This part carries vacuum or nitrogen at up to 50 mbar between a vertical 24/40 socket (24 mm at its mouth, narrowing 1 in 10 on the diameter over 40 mm) and a rubber hose of 8 mm bore and 16 mm outside, which must leave level to 10° downward; 3,000 are needed a year. From the centre of the socket's mouth, it may rise 65 mm and reach 45 mm sideways, with a passage of at least 4 mm, a mass up to 30 g, and a place for a size 24 joint clip just above the mouth. The hose pushes on with 45 N, pulls off with 90 N while the user pinches the part just behind it, and drags with 10 N in use, while the user must see condensation inside and the part must survive dichloromethane, acetone, bleach, −78 °C and dry heat at 180 °C.

Clear walls, dichloromethane and 180 °C lead to borosilicate glass 3.3. Two stock tubes are tooled and fused on a glass lathe, bent by hand and annealed; the cone is ground last. Moulds would not pay at 3,000 a year.

- **Cone:** 20 to 24 mm over 40 mm, as the socket sets. It stands 0.75 mm proud of the 22.5 mm body, giving the wheel run-out and the clip a shoulder.
- **Neck:** 10 mm with a 2 mm wall, since bending on a 12.5 mm radius thins the outside to about 1.5 mm. The seal is gathered to 2.4 mm.
- **Bend:** 94°, so the hose points 4° down.
- **Barbs:** four rounded crests, 9.1 to 10.3 mm, stretch the hose in steps from an 8 mm tip. The bore is nowhere narrower than the tip's 5 mm, so the forming pin can leave there.

Pinched behind the barbs, the 90 N pull bypasses the neck. Held by the body, the neck would see about 17 MPa, more than twice the 7 MPa I allow.

The model, in build123d:

```python
"""Adapter. The origin is the centre of the cone's lower end, 41 mm below the socket's mouth; z runs up, and the arm points to +X."""

from math import sqrt
from build123d import *

CONE_D = 24
CONE_LENGTH = 40
TAPER = 1 / 10
LIP = 1  # clear 45° lead-in under the ground band
RIM_RADIUS = 0.4  # both mouths are fire-polished
MOUTH_BORE = 16
SHOULDER_BORE = 20.4  # the cone keeps the tube's area of glass, so its wall thins as it widens
BODY_D = 22.5
BODY_WALL = 2
BODY_LENGTH = 22
FLARE_D = 23.2
FLARE_LENGTH = 5
FLARE_BLEND = 20
SHOULDER_HEIGHT = 0.8  # a size 24 joint clip bears here
BLEND = 2  # at the shoulder and the throat
BORE_BLEND = 4  # inside the shoulder and the seal
TUBE_D = 10
TUBE_WALL = 2  # heavy wall, for the hose's pull and for thinning in the bend
SEAL_BLEND = 5  # glass is gathered here, where the hose bends the neck most
NECK_RISE = 15.5  # from the dome's centre to the bend
BEND_RADIUS = 12.5
BEND_ANGLE = 94  # a nominal right angle; the arm droops a little
THROAT_LENGTH = 2.5  # from the bend to the first groove
BARBS = [(9.4, 10.5), (9.2, 10.2), (8.8, 9.8), (8.3, 9.2)]  # groove and crest diameters before rounding
BARB_PITCH = 5
BARB_BACK = 1.1  # from a groove to its crest
CREST_RADIUS = 2
GROOVE_RADIUS = 0.8
THROAT_BORE = 5.5
TIP_D = 8
TIP_BORE = 5
CONE_END_D = CONE_D - TAPER * CONE_LENGTH
BODY_BORE = BODY_D - 2 * BODY_WALL
TUBE_BORE = TUBE_D - 2 * TUBE_WALL
CONE_TOP = LIP + CONE_LENGTH
DOME_Z = CONE_TOP + BODY_LENGTH
SEAL_Z = DOME_Z + sqrt(BODY_D**2 - TUBE_D**2) / 2
SEAL_INSIDE_Z = DOME_Z + sqrt(BODY_BORE**2 - TUBE_BORE**2) / 2
BEND_Z = DOME_Z + NECK_RISE
BARBED_LENGTH = len(BARBS) * BARB_PITCH
ARM_LENGTH = THROAT_LENGTH + BARBED_LENGTH
BEND_AXIS = Axis((BEND_RADIUS, 0, BEND_Z), (0, 1, 0))
ARM = Plane(Pos(BEND_AXIS.position) * Rot(Y=BEND_ANGLE) * Pos(X=-BEND_RADIUS))  # the bend's end; z runs to the tip
CONE = [(CONE_END_D / 2, LIP, 0), (CONE_D / 2, CONE_TOP, 0)]
BODY_OUTSIDE = [
    (CONE_END_D / 2 - LIP, 0, RIM_RADIUS),
    *CONE,
    (FLARE_D / 2, CONE_TOP + SHOULDER_HEIGHT, BLEND),
    (BODY_D / 2, CONE_TOP + FLARE_LENGTH, FLARE_BLEND),
    (BODY_D / 2, DOME_Z, 0),
]
BODY_INSIDE = [
    (MOUTH_BORE / 2, 0, RIM_RADIUS),
    (SHOULDER_BORE / 2, CONE_TOP - SHOULDER_HEIGHT, BORE_BLEND),
    (BODY_BORE / 2, CONE_TOP + FLARE_LENGTH / 2, BORE_BLEND),
    (BODY_BORE / 2, DOME_Z, 0),
]
NECK = [
    (TUBE_D / 2, SEAL_Z, SEAL_BLEND),
    (TUBE_D / 2, BEND_Z, 0),
    (TUBE_BORE / 2, BEND_Z, 0),
    (TUBE_BORE / 2, SEAL_INSIDE_Z, BORE_BLEND),
]
ARM_OUTSIDE = [(TUBE_D / 2, 0, 0), (TUBE_D / 2, THROAT_LENGTH - BARB_BACK, BLEND)]
for i, (groove_d, crest_d) in enumerate(BARBS):
    groove_z = THROAT_LENGTH + i * BARB_PITCH
    ARM_OUTSIDE += [(groove_d / 2, groove_z, GROOVE_RADIUS), (crest_d / 2, groove_z + BARB_BACK, CREST_RADIUS)]
ARM_OUTSIDE += [(TIP_D / 2, ARM_LENGTH, RIM_RADIUS)]
ARM_INSIDE = [(TUBE_BORE / 2, 0, 0), (THROAT_BORE / 2, THROAT_LENGTH, BLEND), (TIP_BORE / 2, ARM_LENGTH, RIM_RADIUS)]


def points(section):
    return [(r, z) for r, z, _ in section]


def round_corners(sketch, section):
    for r, z, radius in section:
        if radius:
            fillet(sketch.vertices().sort_by_distance((r, z))[0], radius)


with BuildPart() as adapter:
    # Cone, body, dome and neck
    with BuildSketch(Plane.XZ) as body:
        with BuildLine():
            wall = Polyline(points(BODY_INSIDE[::-1] + BODY_OUTSIDE))
            neck = Polyline(points(NECK))
            RadiusArc(wall @ 1, neck @ 0, -BODY_D / 2)
            RadiusArc(neck @ 1, wall @ 0, BODY_BORE / 2)
        make_face()
        round_corners(body, BODY_INSIDE + BODY_OUTSIDE + NECK)
    revolve(axis=Axis.Z)

    # Bend: round and even, where hand bending flattens it and thins the outer wall to about 1.5
    with BuildSketch(Plane.XY.offset(BEND_Z)):
        Circle(TUBE_D / 2)
        Circle(TUBE_BORE / 2, mode=Mode.SUBTRACT)
    revolve(axis=BEND_AXIS, revolution_arc=BEND_ANGLE)

    # Barbed arm
    with BuildSketch(Plane(ARM.origin, x_dir=ARM.x_dir, z_dir=-ARM.y_dir)) as arm:
        with BuildLine():
            Polyline(points(ARM_OUTSIDE + ARM_INSIDE[::-1]), close=True)
        make_face()
        round_corners(arm, ARM_OUTSIDE + ARM_INSIDE)
    revolve(axis=Axis(ARM.origin, ARM.z_dir))

result = adapter.part
```
